The top edge of a fixed shower panel has to be tied to a steadying bar. Take the panel's middle plane and top edge as datum: the glass is 8 mm thick, and the bar, 30 mm wide and 10 mm high, lies flat with its centre 59 mm towards the shower and 14 mm up. Up to 154 N passes between them, square to the glass. A 1 mm plastic pad covers each glass face, a 2 mm pad the edge, and a 1.5 mm steel plate backs the pad on the shower side. The door's glass can pass 17.8 mm towards the shower, from 11 mm below the top edge downward. The clamp must slide along the bar before it is locked. 20,000 a year, chromed to match other fittings.

One piece has to reach from glass to bar, so I die-cast it in zinc: 91 mm long, 25 mm wide and 41 mm high at the panel, with an 18 mm high arm. Two pockets from below leave a 3 mm roof and keep thick lumps out of the casting.

The glass slot is 12 mm wide: 8 mm of glass, two pads, the plate and 0.5 mm of room. The core of the pocket above the glass must leave through the slot, so in the die it runs on down to the foot, where it is 11.8 mm wide; the program draws it only as far as the slot. Cast cheeks would taper with the draft, so the slot is milled parallel. It is 20 mm deep. The rear cheek ends 13 mm from the panel's middle plane, clear of the door.

An M4 screw at 0.5 N m presses with 0.5 / (0.2 × 0.004) = 625 N. At 11 mm from the slot's floor, that puts about 51 MPa into cheeks 5.7 mm thick.

The bar's window is 30.5 × 10.5 mm at mid-width and opens by 1.7° both ways for two cores. A second M4 locks the bar there.

CAD program (CadQuery, mm):

```python
"""Bar clamp: y = 0 is the panel's middle plane, with the shower at +y; z = 0 is the bar's centre, 14 above the panel's top edge."""

import cadquery as cq

GLASS = 8
PAD_T = 1
CAST_R = 0.8  # inside corners of the castings
BAR_W = 30
BAR_H = 10
BAR_Y = 59
BAR_PLAY = 0.5
FITTING_H = 18
CLAMP_W = 25
CLAMP_H = 41
CLAMP_SLOT_D = 20
FITTING_W, CLAMP_T = 42, 24  # thickened for the set screws' threads
CLAMP_PAD_H = 17
CLAMP_PLATE_T = 1.5
CLAMP_GAP = 0.5
SHELL = 3  # wall of the cored die castings
CLAMP_CORES = ((1, 9.5), (27, 27))  # middle and length of the pockets under the clamp
DRAFT = 0.7
CORE_DRAFT = 1.7
DIE_R = 0.4
M4 = 4
CLAMP_Y = (CLAMP_PLATE_T + CLAMP_GAP) / 2
CLAMP_L = CLAMP_T / 2 - CLAMP_Y + BAR_Y + FITTING_W / 2
CLAMP_SLOT = GLASS + 2 * (PAD_T + CLAMP_Y)
CLAMP_FOOT = FITTING_H / 2 - CLAMP_H
CLAMP_SCREW_Z = CLAMP_FOOT + CLAMP_PAD_H / 2 + 0.5


def core(y, z, width, length, corner, depth, draft):
    """The steel that forms a pocket: its floor lies at z, and it widens downward."""
    profile = cq.Sketch().rect(length, width).vertices().fillet(corner)
    return (
        cq.Workplane("YX", origin=(0, y, z))
        .placeSketch(profile)
        .extrude(depth, taper=-draft)
        .faces(">Z")
        .edges()
        .fillet(DIE_R)
    )


def window_core(length):
    """The window for the bar is narrowest in the middle, opposite its set screw."""
    profile = cq.Sketch().rect(BAR_W + BAR_PLAY, BAR_H + BAR_PLAY).vertices().fillet(CAST_R)
    return cq.Workplane("YZ", origin=(0, BAR_Y, 0)).placeSketch(profile).extrude(length, taper=-CORE_DRAFT)


def bar_clamp_body():
    top = FITTING_H / 2
    arm, leg = [
        cq.Workplane("YX", origin=(0, CLAMP_Y + (length - CLAMP_T) / 2, top))
        .rect(length, CLAMP_W)
        .extrude(depth, taper=DRAFT)
        for length, depth in ((CLAMP_L, FITTING_H), (CLAMP_T, CLAMP_H))
    ]
    clamp = (
        arm.union(leg)
        .edges(cq.selectors.NearestToPointSelector((0, CLAMP_Y + CLAMP_T / 2, -top)))
        .fillet(CAST_R)
    )
    for y, length in CLAMP_CORES:
        clamp = clamp.cut(
            core(y, top - SHELL, CLAMP_W - 2 * SHELL, length, 2 * CAST_R, CLAMP_H - CLAMP_SLOT_D - 2, CORE_DRAFT)
        )
    window = window_core(CLAMP_W)
    return clamp.cut(window).cut(window.mirror("YZ"))


clamp = bar_clamp_body().cut(
    cq.Workplane("XY", origin=(0, CLAMP_Y, CLAMP_FOOT)).box(
        CLAMP_W, CLAMP_SLOT, CLAMP_SLOT_D, centered=(True, True, False)
    )
)
for y, z in ((BAR_Y + FITTING_W / 2, 0), (CLAMP_Y + CLAMP_T / 2, CLAMP_SCREW_Z)):  # set screws
    clamp = clamp.cut(cq.Workplane("XZ", origin=(0, y, z)).circle(M4 / 2).extrude(CLAMP_T / 2))

result = clamp
```
